- The thumb presses this button to push the used tips off a pipette.
- It drives a 3 mm steel rod, knurled over its top 7 mm, with a flat end 2.4 mm across. Datum: the rod's axis and upper end, at rest. Stroke: 6 mm down.
- A return spring round the rod, 4.6 mm outside and 3.6 mm inside, must bear on the button 11.5 mm below the datum.
- The button slides in a plastic opening. A flat wall stands 7 mm behind the axis, where the opening is 18.6 mm wide. The sides close in to a rounded front, 5.8 mm ahead of the axis.
- The opening's rim lies 4.6 mm below the datum at the back and 6.7 mm at the front. The thumb must not sink below it.
- A motor stands 20.5 mm below the datum.
- Normal push up to 25 N, 48 N against the end stop. Left or right thumb.
- 4 to 40 °C, 70% ethanol; 3,000 a year.

Acetal slides on the plastic opening without grease, and moulds to the opening's shape. The section is 16.2 mm wide over its rounded rear corners and 12.3 mm deep, with at least 0.2 mm of play round the front and sides and 0.3 mm behind. It is symmetrical, so either thumb can use it.

The button is 13.5 mm high. Its top stands 2 mm above the rod's end, so after the 6 mm stroke it is still 0.6 mm above the highest part of the rim. The top edge is rounded by 1.5 mm for the thumb.

The inside is hollow, with 1.4 mm side walls and a 2 mm top, to avoid sink marks. A central boss takes the rod in a 2.92 mm hole, which grips the knurl. A tapered mouth leads the rod in. The hole ends on solid plastic, so the thumb's push goes into the rod's end and not through the knurl: 48 N on a 2.4 mm face is 11 MPa. The boss's lower end is the spring's seat.

The model, in OpenSCAD:

```openscad
// Ejector button, z up and y to the front. The origin is on the pipette's long axis, level with the button's lower end;
// the brief's datum, the upper end of the rod, is at y = 16.5, z = 11.5.

$fn = 96;

WALL = 1.6;
DRAFT = 1;
LEAST_DRAFT = 0.6;
EJECT = 6;
GRIP_Y = 130.5;
HEAD_Y = 212.5;
EGG = [[GRIP_Y, 11.8, 7.8, 22.8], [HEAD_Y, 14, 8.8, 24.3]];
EJECTOR_Z = 16.5;
EJECTOR_ROD = 3;
EJECTOR_TOP = 208.5;
BUTTON_Y = 197;
BUTTON_TOP = 210.5;
FACE = 9.5;
high = BUTTON_TOP - BUTTON_Y;
eps = 0.01;
FILLET_STEPS = 16;

function egg_sizes(y) =
    [for (i = [1:3]) EGG[0][i] + (EGG[1][i] - EGG[0][i]) * (y - GRIP_Y) / (HEAD_Y - GRIP_Y)];

// The grip's section at y.
module egg(y, inset = 0) {
    sizes = egg_sizes(y);
    rear = sizes[0];
    front = sizes[1];
    centre = sizes[2] - front;
    hull() {
        circle(rear - inset);
        translate([0, centre]) circle(front - inset);
    }
}

// Feature: a hole with a lead-in, into which the ejector rod is pressed down to the floor
module rod_seat(mouth, floor_z) {
    depth = floor_z - mouth;
    r = (EJECTOR_ROD + 0.5) / 2;
    translate([0, EJECTOR_Z, mouth - eps]) {
        cylinder(h = depth + eps, d = EJECTOR_ROD - 0.08);
        cylinder(h = depth + eps, r1 = r + eps * tan(6), r2 = r - depth * tan(6));
    }
}

// The button's outline, drawn in by the draft and the top fillet
module button_section(inset, draw_in = 0) {
    corner = 2.2 - inset - draw_in;
    offset(r = corner) offset(delta = -corner)
        intersection() {
            egg(BUTTON_Y - EJECT, WALL + 0.2 + inset + draw_in);
            translate([-20, FACE + 0.3 + inset + draw_in]) square([40, 30]);
        }
}

module button_body(inset, below = 0) {
    r = 1.5 - 0.8 * inset;
    z = high - 1.4 * inset - r;                  // centre of the top fillet
    draw_in = z * tan(DRAFT) + r / cos(DRAFT);
    hull() {
        translate([0, 0, -below])
            linear_extrude(below + eps) button_section(inset);
        for (i = [0:FILLET_STEPS]) {
            a = DRAFT + (90 - DRAFT) * i / FILLET_STEPS;
            translate([0, 0, z + r * sin(a) - eps])
                linear_extrude(eps) button_section(inset, draw_in - r * cos(a));
        }
    }
}

difference() {
    union() {
        difference() {
            button_body(0);
            button_body(1.4, below = eps);
        }
        translate([0, EJECTOR_Z, 0])
            cylinder(h = high - 1, r1 = 5.8 / 2 - (high - 1) * tan(LEAST_DRAFT), r2 = 5.8 / 2);
    }
    rod_seat(0, EJECTOR_TOP - BUTTON_Y);
}
```
